Design the bone between the root and the tip of a prosthetic thumb, for 100 hands a year. The datum is the root hinge, X along the thumb, Z toward its back.

- Both neighbours end in forks with a gap of 9.4 mm. The root joint bends 60 degrees.
- The tip joint lies at X 33.3, Z 10.8, pitched 22 degrees toward the palm side. It must stop at 45 degrees, against pockets in the tip's fork that take lugs of up to 6.9 mm radius.
- At each joint a return spring, 2.9 mm long, sits round a 4 mm bush.
- A 0.5 mm braided tendon passes from the root to the tip on the palm side, 5 to 6 mm from the root hinge and about 3 mm from the open tip hinge, with up to 33 N. It slides at every grip and must not cut in.
- It is handled bare, and sweat reaches it.

Since both neighbours are forks, this bone has a tongue at each end, 9 mm wide with 0.2 mm of play on each side. A slot of 3.2 mm in each takes the spring and leaves two cheeks of 2.9 mm. The bush goes through cheeks and spring alike.

Two lugs on the outer tongue reach 6.6 mm from the hinge and stop the tip at 45 degrees. Above each tongue a shoulder stops the open joint.

The tendon runs in one straight drilled way of 1.6 mm. A ceramic eyelet in each mouth takes the rubbing, which would soon groove the plastic.

I print it solid in ABS, lying on its side. The layers then run along the thumb, so bending it toward the palm doesn't pull them apart, and the bushes' holes stand upright and print round before they are reamed. Between the joints the body is up to about 16 mm wide and, near the root, 22 mm from palm side to back, like a thumb.

CAD program (CadQuery, mm):

```python
"""Thumb middle."""

import math
import cadquery as cq

PLAY = 0.2  # between printed pieces that slide together
HINGE_R = 5  # the fork's round end, and from the pin to the palm side
HINGE_ROOM, HINGE_ROOF, HINGE_SEAM = 5.4, 5.3, 0.5
TONGUE_W = 9
HINGE_END = 4.95
STOP_PAD = [(4.4, HINGE_ROOF), (4.4, 6.1), (2, 7.6)]  # an open joint rests on it, right across the fork's roof: (half width, z)
TIP_RANGE, TIP_LUG, TIP_LUG_GAP = 45, 6.6, 5  # two lugs of this radius on the tongue stop a tip, so that it meets things with its pad
BUSH_HOLE = 4
JOINT_SPRING = (6, 55, 3.2)
TENDON_Z, TENDON_WAY = -3.05, 1.6  # braided polyethylene, good for 300 N
EYELET, EYELET_SEAT = (2, 1, 3), 2.05  # ceramic, in each mouth where the tendon slides: outside, bore, length
FINGER_WIDEST = 0.45  # a section is widest at this share of its height
THUMB_PIN = (33.3, 10.8)  # the tip joint, from the root joint
THUMB_REST = 22
THUMB_ROWS = [(-6, 8, 16, -5.2), (0, 8.1, 16.4, -5.2), (7, 8, 17, -5), (16, 7.7, 18, -0.4), (26, 7.2, 18.9, 4.6), (33, 7, 19.2, 5.4), (40, 6.6, 18.6, 5.6)]
THUMB_FULL = (2.6, 3.2)
THUMB_EYELETS = (-0.6, 0.7)  # how far each is sunk, as its way meets the hinges at a slant


def polar(radius, angle):
    return radius * math.cos(math.radians(angle)), radius * math.sin(math.radians(angle))


def superellipse(angle, full):
    """The point of the unit superellipse in that direction."""
    c, s = polar(1, angle)
    return polar((abs(c) ** full + abs(s) ** full) ** (-1 / full), angle)


def span(x, y, z):
    """A box between two values along each axis."""
    size = [abs(b - a) for a, b in (x, y, z)]
    return cq.Workplane("XY").box(*size).translate(tuple((a + b) / 2 for a, b in (x, y, z)))


def bore(a, b, d):
    """A round bar from a to b, to cut a hole or to add."""
    way = cq.Vector(*b) - cq.Vector(*a)
    return cq.Workplane(cq.Plane(origin=a, normal=way)).circle(d / 2).extrude(way.Length)


def both(half):
    return -half, half


THUMB_END = cq.Location((THUMB_PIN[0], 0, THUMB_PIN[1]), (0, 1, 0), THUMB_REST)
TENDON_IN, TENDON_OUT = (HINGE_ROOM, 0, TENDON_Z), (-HINGE_ROOM, 0, TENDON_Z)
THUMB_WAY = (TENDON_IN, (THUMB_END * cq.Location(TENDON_OUT)).toTuple()[0])


def digit_section(x, half, back, palm, full):
    """A closed section at x: half as wide along Y, from palm to back along Z; full above and below."""
    mid = palm + (back - palm) * FINGER_WIDEST
    unit = [superellipse(a, full[0 if 0 <= a <= 180 else 1]) for a in range(-90, 270, 15)]
    points = [(half * u, mid + v * (back - mid if v > 0 else mid - palm)) for u, v in unit]
    return (
        cq.Workplane("YZ", origin=(x, 0, 0))
        .spline(points, periodic=True, parameters=list(range(len(points) + 1)), makeWire=True)
        .val()
    )


def digit_body(rows, full):
    """A segment before its joints are cut."""
    return cq.Workplane(obj=cq.Solid.makeLoft([digit_section(*row, full) for row in rows]))


def tongue_waste():
    """What is cut from the end of a segment that lies toward -X, to leave its tongue and its stop."""
    pad = [*STOP_PAD, *((-y, z) for y, z in STOP_PAD[::-1])]
    return (
        span((-HINGE_SEAM, 12), both(12), (-9, 22))
        .union(span((-HINGE_ROOM, 0), both(12), (-9, 0)))
        .union(bore((0, -12, 0), (0, 12, 0), 2 * HINGE_ROOM))
        .cut(bore((0, -TONGUE_W / 2, 0), (0, TONGUE_W / 2, 0), 2 * HINGE_END))
        .cut(span((-HINGE_ROOM - 1, -HINGE_SEAM), both(TONGUE_W / 2), (0.1 - HINGE_END, HINGE_ROOM + 1)))
        .cut(cq.Workplane("YZ").polyline(pad).close().extrude(-1))
        .union(span(both(HINGE_ROOM), both(JOINT_SPRING[2] / 2), (-9, HINGE_ROOF)))
        .union(bore((0, -12, 0), (0, 12, 0), BUSH_HOLE))
    )


def tip_lugs():
    """One on each cheek of a tongue; its upper face lies level with the pin when the tip is shut."""
    foot = HINGE_R - 2 * PLAY
    profile = [
        polar(BUSH_HOLE * 0.75, -TIP_RANGE),
        polar(TIP_LUG, -TIP_RANGE),
        polar(TIP_LUG, -TIP_RANGE - 4),
        (0, -foot),
        (0, -BUSH_HOLE * 0.75),
    ]
    return (
        cq.Workplane("XZ").polyline(profile).close().extrude(TONGUE_W / 2, both=True)
        .cut(span(both(TIP_LUG), both(TIP_LUG_GAP / 2), both(TIP_LUG)))
    )


def eyelet_seat(at, toward, sunk):
    """The seat of an eyelet at one end of a straight way."""
    way = cq.Vector(*toward) - cq.Vector(*at)
    return (
        cq.Workplane(cq.Plane(origin=at, normal=way))
        .workplane(offset=sunk - EYELET[0])
        .circle(EYELET_SEAT / 2)
        .extrude(EYELET[0] + EYELET[2])
    )


waste = tongue_waste()
segment = (
    digit_body(THUMB_ROWS, THUMB_FULL)
    .cut(waste.rotate((0, 0, 0), (0, 0, 1), 180))
    .cut(cq.Workplane(obj=waste.val().moved(THUMB_END)))
    .union(cq.Workplane(obj=tip_lugs().val().moved(THUMB_END)))
)

# A tendon's straight way, with the seats of its eyelets
segment = (
    segment.cut(bore(*THUMB_WAY, TENDON_WAY))
    .cut(eyelet_seat(*THUMB_WAY, THUMB_EYELETS[0]))
    .cut(eyelet_seat(*THUMB_WAY[::-1], THUMB_EYELETS[1]))
)

result = segment
```
